Please design the lid of the connector box at the back of a robot's base. All outside lines plug in here, and the plugs get knocked and pulled.

Datum: the lid's centre, x along the long side.
- Box rim: 280 × 170 mm outside, M5 threads at (±131, ±76). A gasket lies on the rim, and spacers hold the lid 1 mm above it.
- Two power sockets, centred at (45, ±46): flange 140 × 44 with a gasket, body 108 × 34 behind the panel, four M4 screws at ±65 and ±17.5 from its centre.
- Data socket at (−85, 30): flange 42 square with a gasket, body 25 round, four M4 screws at ±16 both ways.
- Air coupling with an M10 stud at (−85, −35).
- Earth screw M6 at (−45, 0).

The sockets are wired while the lid lies beside the box. Dust and splashes, IP64. 400 a year.

The sockets and the air coupling are screwed on from outside, so the plate has to hold threads as well as close the box. I make it from 4 mm S235, laser-cut, then drilled and tapped. In 4 mm an M4 thread has more than five turns, and no loose nuts are needed behind the sockets. The M10 air coupling has fewer than three turns. In the sheet they hold 2.5 times as much as one M4, but each socket has four of those, so the coupling is still the weakest fixing here; its hose must not hang on it.

The plate is 280 × 170 with 12 mm corners and follows the box's rim. The power openings are 112 × 35, which leaves 2 mm at each end of the body and 0.5 at each side; the sockets' own flanges cover the gap. The data opening is 26 round. The rim holes are 5.5 and keep 5 mm of metal to the edge. The earth screw has a plain 6.6 hole, as it takes a nut. A flat sheet needs no tooling at 400 a year. It is tumbled to take off the burrs, then painted with its threads plugged, and left bare round the earth screw.

CAD program (build123d, mm):

```python
"""Box lid."""

import math
from collections import namedtuple
from functools import cache
from build123d import *

METRIC = {3: (0.5, 5.5, 2.5, 3.4), 4: (0.7, 7, 3, 4.5), 5: (0.8, 8.5, 4, 5.5), 6: (1, 10, 5, 6.6), 8: (1.25, 13, 6, 9),
          10: (1.5, 16, 8, 11), 12: (1.75, 18, 10, 13.5), 16: (2, 24, 14, 17.5), 20: (2.5, 30, 17, 22), 24: (3, 36, 19, 25)}
TAP_DRILL = {3: 2.5, 4: 3.3, 5: 4.2, 6: 5, 8: 6.8, 10: 8.5, 12: 10.2, 16: 14, 20: 17.5, 24: 21}
SUNK_HEAD = 2.24  # countersunk heads, in diameters
WAYS = {"+x": Vector(1, 0, 0), "-x": Vector(-1, 0, 0), "+y": Vector(0, 1, 0), "-y": Vector(0, -1, 0), "+z": Vector(0, 0, 1), "-z": Vector(0, 0, -1)}
Seat = namedtuple("Seat", "way floor top d centre lead island", defaults=((0, 0), 0, 0))
Holes = namedtuple("Holes", "way level points d depth kind", defaults=("drill",))
Slanted = namedtuple("Slanted", "holes plane")  # one hole, down the normal of a plane
Slots = namedtuple("Slots", "way level points width travel depth")  # milled, along the second coordinate


def moved(points, centre):
    return [(u + centre[0], v + centre[1]) for u, v in points]


def corners(u, v, centre=(0, 0)):
    return moved([(u, v), (-u, v), (-u, -v), (u, -v)], centre)


def spot(way, level, centre=(0, 0)):
    """The point at level along an axis; centre holds its other two coordinates, in the order x, y, z."""
    u, v = centre
    return {"x": Vector(level, u, v), "y": Vector(u, level, v), "z": Vector(u, v, level)}[way[-1]]


def facing(way, level=0, centre=(0, 0)):
    return Plane(origin=spot(way, level, centre), x_dir=(0, 1, 0) if way[-1] == "x" else (1, 0, 0), z_dir=WAYS[way])


def outline(points, way="+z", level=0, radius=0):
    """A flat face through points, square to an axis, with its corners rounded."""
    face = Face(Wire.make_polygon([spot(way, level, p) for p in points]))
    return face.fillet_2d(radius, face.vertices()) if radius else face


def chamfered(profile):
    """A closed half section (radius, z); a third number breaks that corner by so much."""
    points = []
    for before, here, after in zip([profile[-1], *profile], profile, [*profile[1:], profile[0]]):
        for other in (before, after) if len(here) > 2 else ():
            share = here[2] / math.dist(here[:2], other[:2])
            points.append((here[0] + (other[0] - here[0]) * share, here[1] + (other[1] - here[1]) * share))
        points += [here] if len(here) == 2 else []
    return points


def half_section(profile):
    return outline(chamfered(profile), "+y")


def spun(profile, plane=Plane.XY, radius=0):
    """The half section turned about the plane's normal; radius rounds its corners off the axis."""
    face = half_section(profile)
    face = face.fillet_2d(radius, [v for v in face.vertices() if v.X > 0.01]) if radius else face
    return Solid.revolve(face, 360, Axis.Z).moved(plane.location)


def drill_depth(holes):
    """Under a blind thread the drill goes two pitches deeper."""
    return holes.depth + 2 * METRIC[holes.d][0] if holes.kind == "tap" else holes.depth


def hole_tool(holes, plane):
    r, point = holes.d / 2, math.tan(math.radians(20))
    if holes.kind == "tap":
        core, deep = TAP_DRILL[holes.d] / 2, drill_depth(holes)
        low = [(r, -holes.depth), (core, -holes.depth), (core, -deep), (0, -deep - core * point)]
    else:
        low = [(r, -holes.depth), (0, -holes.depth - (0 if holes.kind == "flat" else r * point))]
    head = SUNK_HEAD * math.floor(holes.d) / 2 + 0.1
    return spun([(0, 0), *([(head, 0), (r, r - head)] if holes.kind == "sink" else [(r, 0)]), *low], plane)


def seat_tool(seat):
    r, high = seat.d / 2, abs(seat.top - seat.floor)
    mouth = [(r, high - seat.lead), (r + seat.lead, high)] if seat.lead else [(r, high)]
    return spun([(seat.island / 2, 0), (r, 0), *mouth, (seat.island / 2, high)], facing(seat.way, seat.floor, seat.centre))


def slot_tool(slots, at):
    r, half = slots.width / 2, slots.travel / 2
    rim = [edge for s in (1, -1) for edge in (Edge.make_line((s * r, -s * half), (s * r, s * half)), Edge.make_three_point_arc((s * r, s * half), (0, s * (half + r)), (-s * r, s * half)))]
    return Solid.extrude(Face(Wire(rim)), (0, 0, -slots.depth)).moved(facing(slots.way, slots.level, at).location)


def machine(*features):
    """Takes the seats, the slots, then the holes, out of the part that is being built."""
    seats = [seat_tool(cut) for cut in features if isinstance(cut, Seat)]
    holes = [hole_tool(cut, facing(cut.way, cut.level, p)) for cut in features if isinstance(cut, Holes) for p in cut.points]
    slanted = [hole_tool(cut.holes, cut.plane) for cut in features if isinstance(cut, Slanted)]
    slots = [slot_tool(cut, p) for cut in features if isinstance(cut, Slots) for p in cut.points]
    for tools in filter(None, (seats, slots, holes + slanted)):
        add(tools, mode=Mode.SUBTRACT, clean=False)


def clear(size):
    return METRIC[size][3]


BOX = (280, 170, 85)
BOX_LID_T = 4
BOX_LID_SCREWS = corners(131, 76)
LID_EARTH = (-45, 0)
MOTOR_SOCKET_AT, DATA_SOCKET_AT, TOOL_SOCKET_AT, AIR_INLET_AT = (45, -46), (-85, 30), (45, 46), (-85, -35)
SOCKET_CUT_OUT, SOCKET_SCREWS = (112, 35), corners(65, 17.5)  # industrial connector, size 24B
DATA_CUT_OUT, DATA_SCREWS = 26, corners(16, 16)
LID_SOCKET_SCREWS = moved(SOCKET_SCREWS, MOTOR_SOCKET_AT) + moved(SOCKET_SCREWS, TOOL_SOCKET_AT) + moved(DATA_SCREWS, DATA_SOCKET_AT)
LID_CUTS = [Holes("+z", BOX_LID_T, LID_SOCKET_SCREWS, 4, BOX_LID_T + 2, "tap through"), Holes("+z", BOX_LID_T, [AIR_INLET_AT], 10, BOX_LID_T + 3, "tap through")]


@cache
def box_lid_blank():
    with BuildSketch() as blank:
        RectangleRounded(*BOX[:2], 12)
        with Locations(MOTOR_SOCKET_AT, TOOL_SOCKET_AT):
            RectangleRounded(*SOCKET_CUT_OUT, 3, mode=Mode.SUBTRACT)
        with Locations(DATA_SOCKET_AT):
            Circle(DATA_CUT_OUT / 2, mode=Mode.SUBTRACT)
        with Locations(*BOX_LID_SCREWS):
            Circle(clear(5) / 2, mode=Mode.SUBTRACT)
        with Locations(LID_EARTH):
            Circle(clear(6) / 2, mode=Mode.SUBTRACT)
    return blank.sketch


@cache
def make_box_lid():
    with BuildPart() as lid:
        extrude(box_lid_blank(), BOX_LID_T)
        machine(*LID_CUTS)
    return lid.part


result = make_box_lid()
```
